- Part of a laminated rotor core, 90 mm long, that carries magnets and passes their torque to the shaft.
- Shaft: 52.08 mm seat, with a key 8 mm wide standing 3 mm above it.
- Magnets: eight poles at 45 degree steps, each a 38 degree arc with an inside radius of 52.05 mm, glued on with a 0.05 mm film. The key lies midway between two poles.
- The core leads the field from each pole to its neighbours.
- The axis starts and stops all day, so inertia should be low.
- Peak torque 80 Nm, speed 3000 rpm.
- Quantity: 720,000 a year.

The magnets' radius and the glue film set the outside at 104 mm. The bore is 52 mm, so the shaft grips each sheet with 0.08 mm. If that grip slipped, the key would take 80 / 0.026 = 3100 N on roughly 3 x 82 mm, only 12.5 MPa.

At this quantity I punch it from 0.5 mm M400-50A, varnished on both sides. A progressive die makes bore, keyway, holes and rim.

Inertia decides the holes. Eight of 16 mm on a 38.5 mm radius take 1.1 kg out of the core. They sit behind the middles of the poles. There the field splits left and right, so the iron behind carries least. Between the poles, where it carries most, the full 26 mm from bore to rim stays, apart from the keyway. Each hole leaves 5.5 mm of metal to the rim and 4.5 mm to the bore.

CAD program (build123d, mm):

```python
"""Rotor sheet. Punched from strip that is coated with insulating varnish (C5) on both sides."""

import math
from build123d import *

SHEET_T = 0.5
ROTOR_D = 104
ROTOR_SEAT = 52
ROTOR_HOLE = 16
ROTOR_HOLE_R = 38.5
POLES = 8
CORE_KEY = (8, 7, 90)
CORE_KEY_DEEP = 4


def polar(r, angle):
    return r * math.cos(math.radians(angle)), r * math.sin(math.radians(angle))


def mirrored(points):
    return points + [(u, -v, *rest) for u, v, *rest in reversed(points)]


def outline(points, plane=Plane.XY):
    """A closed outline through (u, v) or (u, v, corner radius)."""
    with BuildSketch() as sketch:
        with BuildLine():
            Polyline(*[p[:2] for p in points], close=True)
        make_face()
        for u, v, radius in (p for p in points if len(p) == 3):
            fillet(sketch.vertices().sort_by_distance((u, v, 0))[0], radius)
    return plane * sketch.sketch


ROTOR_KEYWAY = mirrored([(ROTOR_SEAT / 2 - 2, -CORE_KEY[0] / 2 - 0.02), (ROTOR_SEAT / 2 - CORE_KEY_DEEP + CORE_KEY[1] + 0.3, -CORE_KEY[0] / 2 - 0.02, 0.3)])
ROTOR_HOLES = [polar(ROTOR_HOLE_R, 360 / POLES * (k + 0.5)) for k in range(POLES)]

with BuildPart() as sheet:
    with BuildSketch():
        Circle(ROTOR_D / 2)
        Circle(ROTOR_SEAT / 2, mode=Mode.SUBTRACT)
        add(outline(ROTOR_KEYWAY), mode=Mode.SUBTRACT)
        with Locations(ROTOR_HOLES):
            Circle(ROTOR_HOLE / 2, mode=Mode.SUBTRACT)
    extrude(amount=SHEET_T)

result = sheet.part
```
